Lid of the dry electrics box in a pool robot; the pump stands on it. Datum: sealing face; x, y as the robot, z up, mm.

- Box: opening x −109 to 39, y ±109, in a 4 mm wall whose outer face is at x −113 and 43, y ±113. A 3 mm cord runs along that face. Twenty ST2.9 screws 8 outside it, at most 49 apart.
- Pump motor plate, underneath at z −23.8: screws x −16 and 14, y ±53.
- Seal carrier, 43.9 across, at x −1: comes up from that plate to z −14.8, sealed by an O-ring.
- Pump housing: three lugs at z −3.8, radius 35.5 about x −1, at ±65° and 180°.
- Charging socket and lamp: M8 shanks, 17 long, seats at z 56.2, x −94.5, y 24 and 3.
- Switch magnet passes at z 50.8, the underside of its holder at z 50.2; reed switch, 6.4 × 16 × 4, inside at x −82, y −17.
- Battery pad: press at x −36, z −43.3.
- 0.2 bar outside; pool water.
- 20,000 yearly.

The pump wants to stand low and the socket high, so the lid steps both ways. A sump drops the pump floor 16.8 mm below the sealing face. A dome rises 49.2 mm to bring socket, lamp and reed switch up to the controls.

Outside pressure bends it. A flat 4 mm sheet over 148 by 218 mm would see about 0.48 × 0.02 × 148² / 4² = 13 MPa. Glass-filled PBT carries that, and the steps stiffen it further. It is injection moulded with 4 mm walls.

- A short collar in the sump takes the seal carrier, with 0.8 mm of lead-in so the O-ring is not cut.
- The bosses for the motor plate and the housing are blind, so their screws open no path for water.
- Socket and lamp each have a recess for an O-ring under the flange.
- Two ribs place the reed switch for gluing, and a ribbed post presses on the battery pad.

The part in build123d (millimetres):

```python
"""Box lid. Here z counts from the floor under the robot: the sealing face lies at z = 156.8."""

import math
from build123d import *

DRAFT = 0.6
BOX_WALL = 4.0
PILOT, BOSS, CLEAR = 2.3, 6.5, 3.3  # ST2.9 screws
GLASS_PILOT = 2.5
SIDES = (-1, 1)
BOX_X, BOX_HALF, BOX_R, BOX_Z, BOX_STEP = (-67.5, 41.6), 112, 10, 36, (-112, 106)
FLANGE_Z, FLANGE_T, FLANGE_W, SCREW_LINE = 151, 3.5, 13, 8
GROOVE_DEPTH = 2.3
BOX_LID_Z = FLANGE_Z + FLANGE_T + GROOVE_DEPTH
BOX_TOP = BOX_LID_Z + BOX_WALL
FLANGE_PITCH, FLANGE_SIDE_XS = 44, (-69, -25, 24)
SUMP_X, SUMP_HALF, SUMP_Z = (-44, 34), 69, 140
DOME_X, DOME_HALF, DOME_Z = (-107, -54), 95, 206
PUMP_X = -1
PUMP_PLATE_SCREW = (15, 53)
PUMP_PLATE_TOP = 133
CARRIER_D = 44
CARRIER_H = 9
HOUSING_Z = 153
LUG_R = 35.5
LUG_ANGLES = (-65, 65, 180)
BATTERY = (38, 168, 70)
PAD, PAD_SQUEEZE, HOLD_POST = (20, 40, 5), 1.5, (-36, 16)  # x and half width of the post
KNOB = (-96, -22)
MAGNET_R = 14
PORT, LAMP, PORT_Z, PORT_D, PORT_BOSS = (-94.5, 24), (-94.5, 3), 213, 8, 15
PORT_RING = (8, 1.5)


def slope(angle):
    return math.tan(math.radians(angle))


def polar(r, angle):
    return r * math.cos(math.radians(angle)), r * math.sin(math.radians(angle))


def outline(x0, x1, y0, y1, r, z, grow=0.0):
    """A rectangle with round corners at height z; r may be (front, rear)."""
    x0, x1, y0, y1 = x0 - grow, x1 + grow, y0 - grow, y1 + grow
    if not r:
        return Wire.make_polygon([(x0, y0, z), (x1, y0, z), (x1, y1, z), (x0, y1, z)])
    front, rear = (v + grow for v in (r if isinstance(r, tuple) else (r, r)))
    corners = [(x1 - rear, y0 + rear, rear), (x1 - rear, y1 - rear, rear), (x0 + front, y1 - front, front), (x0 + front, y0 + front, front)]
    arcs = [[Vector(x, y, z) + Vector(*polar(radius, 90 * k - 90 + a)) for a in (0, 45, 90)] for k, (x, y, radius) in enumerate(corners)]
    return Wire([edge for k, arc in enumerate(arcs) for edge in (Edge.make_three_point_arc(*arc), Edge.make_line(arc[2], arcs[(k + 1) % 4][0]))])


def drafted(x0, x1, y0, y1, z0, z1, r=0, draft=DRAFT, grow=0.0):
    """A block of these sizes at z0 that narrows toward z1; a negative draft widens it."""
    if not draft:
        return Solid.extrude(Face(outline(x0, x1, y0, y1, r, z0, grow)), (0, 0, z1 - z0))
    return Solid.make_loft([outline(x0, x1, y0, y1, r, z0, grow), outline(x0, x1, y0, y1, r, z1, grow - abs(z1 - z0) * slope(draft))], ruled=True)


def turned(at, way, profile):
    """A solid of revolution from (radius, distance along way)."""
    return Plane(at, z_dir=way) * Solid.revolve(Face(Wire.make_polygon([(r, 0, h) for r, h in profile])), 360, Axis.Z)


def peg(at, way, d, length, draft=DRAFT):
    """A round pin or hole, d across at its start, that narrows along way; a negative draft widens it."""
    return turned(at, way, [(0, 0), (d / 2, 0), (d / 2 - length * slope(draft), length), (0, length)])


def bore(at, way, d, depth, lead=0.4, draft=0.0):
    """A hole with a lead-in chamfer at its mouth."""
    return turned(at, way, [(0, 0), (d / 2 + lead, 0), (d / 2, lead), (d / 2 - depth * slope(draft), depth), (0, depth)])


def pilot(at, way, depth, d=PILOT):
    """The cored hole of a thread-forming screw."""
    return bore(at, way, d, depth, 0.3, DRAFT)


def paired(*shapes):
    """Features of the right side with their twins on the left."""
    return [*shapes, *(shape.mirror(Plane.XZ) for shape in shapes)]


UP = (0, 0, 1)
DOWN = (0, 0, -1)
BOX_LEAN = (FLANGE_Z - BOX_Z) * slope(DRAFT)
BOX_RIM = (BOX_STEP[0] - BOX_LEAN, BOX_X[1] + BOX_LEAN, BOX_HALF + BOX_LEAN, BOX_R + BOX_LEAN)  # front, rear, half width and corner of the wall at the flange
PLATE_SCREWS = [(PUMP_X + end * PUMP_PLATE_SCREW[0], side * PUMP_PLATE_SCREW[1]) for end in SIDES for side in SIDES]
LUGS = [(PUMP_X + polar(LUG_R, a)[0], polar(LUG_R, a)[1]) for a in LUG_ANGLES]
MAGNET = (KNOB[0] + MAGNET_R, KNOB[1])  # with the knob at on
REED = (MAGNET[0], MAGNET[1] + 5)  # the magnet stands over one blade, off the dead spot in the middle


def flange_screws():
    front, rear, half, r = BOX_RIM
    ends = [(x, k * FLANGE_PITCH) for x in (front - SCREW_LINE, rear + SCREW_LINE) for k in range(-2, 3)]
    reach = polar(r + SCREW_LINE, 45)[0] - r
    right = [(front - reach, half + reach), (rear + reach, half + reach), *((x, half + SCREW_LINE) for x in FLANGE_SIDE_XS)]
    return ends + [(x, side * y) for x, y in right for side in SIDES]


def box_rim(z0, z1, grow, draft=0.0):
    front, rear, half, r = BOX_RIM
    return drafted(front, rear, -half, half, z0, z1, r, draft, grow)


def sump(grow=0.0):
    """The hollow in the box lid that the pump stands in."""
    return drafted(*SUMP_X, -SUMP_HALF, SUMP_HALF, BOX_TOP, SUMP_Z - grow, 14, 1, grow)


def dome(inset=0.0):
    """The air chamber that lifts switch and charging socket to the cover."""
    return drafted(*DOME_X, -DOME_HALF, DOME_HALF, BOX_LID_Z, DOME_Z - inset, 12, DRAFT, -inset)


def port_holes():
    """For socket and lamp, each with the seat of its O-ring."""
    r, seat_r, depth, length = PORT_D / 2 + 0.1, PORT_RING[0] / 2 + 2.1, 0.77 * PORT_RING[1], PORT_Z - DOME_Z + BOX_WALL
    return [turned((*at, PORT_Z), DOWN, [(0, 0), (seat_r, 0), (seat_r, depth), (r + 0.1, depth), (r, length), (0, length)]) for at in (PORT, LAMP)]


under = SUMP_Z - BOX_WALL
with BuildPart() as lid:
    add(box_rim(BOX_LID_Z, BOX_TOP, FLANGE_W, DRAFT))
    add([sump(BOX_WALL), dome(), *(peg((*at, PORT_Z), DOWN, PORT_BOSS, PORT_Z - DOME_Z, -DRAFT) for at in (PORT, LAMP))])
    add([sump(), dome(BOX_WALL), *port_holes()], mode=Mode.SUBTRACT)
    add([peg((x, y, BOX_TOP), DOWN, CLEAR, BOX_WALL, 0) for x, y in flange_screws()], mode=Mode.SUBTRACT)
    # collar for the seal carrier
    top = PUMP_PLATE_TOP + CARRIER_H
    add(peg((PUMP_X, 0, SUMP_Z), UP, CARRIER_D + 5.6, top - SUMP_Z))
    add(bore((PUMP_X, 0, under), UP, CARRIER_D + 0.06, top - under, 0.8, DRAFT), mode=Mode.SUBTRACT)
    add([peg((x, y, HOUSING_Z), DOWN, BOSS + 0.5, HOUSING_Z - SUMP_Z, -DRAFT) for x, y in LUGS])
    add([pilot((x, y, HOUSING_Z), DOWN, HOUSING_Z - SUMP_Z - 0.5, GLASS_PILOT) for x, y in LUGS], mode=Mode.SUBTRACT)
    # blind bosses for the pump plate, the post that holds the battery down, and the seat of the reed switch
    add([peg((x, y, PUMP_PLATE_TOP), UP, BOSS, under - PUMP_PLATE_TOP, -DRAFT) for x, y in PLATE_SCREWS])
    add([peg((x, y, SUMP_Z), UP, BOSS + 0.5, 4.5) for x, y in PLATE_SCREWS])
    add([pilot((x, y, PUMP_PLATE_TOP), UP, 9, GLASS_PILOT) for x, y in PLATE_SCREWS], mode=Mode.SUBTRACT)
    x, y = HOLD_POST
    low = BOX_Z + BOX_WALL + BATTERY[2] + PAD[2] - PAD_SQUEEZE
    add([drafted(x - 1.3, x + 1.3, -y, y, under, low), *paired(drafted(x - 7, x + 7, y - 2.8, y - 0.2, under, low))])
    add([drafted(REED[0] + end * 4.3 - 1, REED[0] + end * 4.3 + 1, REED[1] - 9, REED[1] + 9, DOME_Z - BOX_WALL, DOME_Z - BOX_WALL - 3) for end in SIDES])

result = lid.part
```
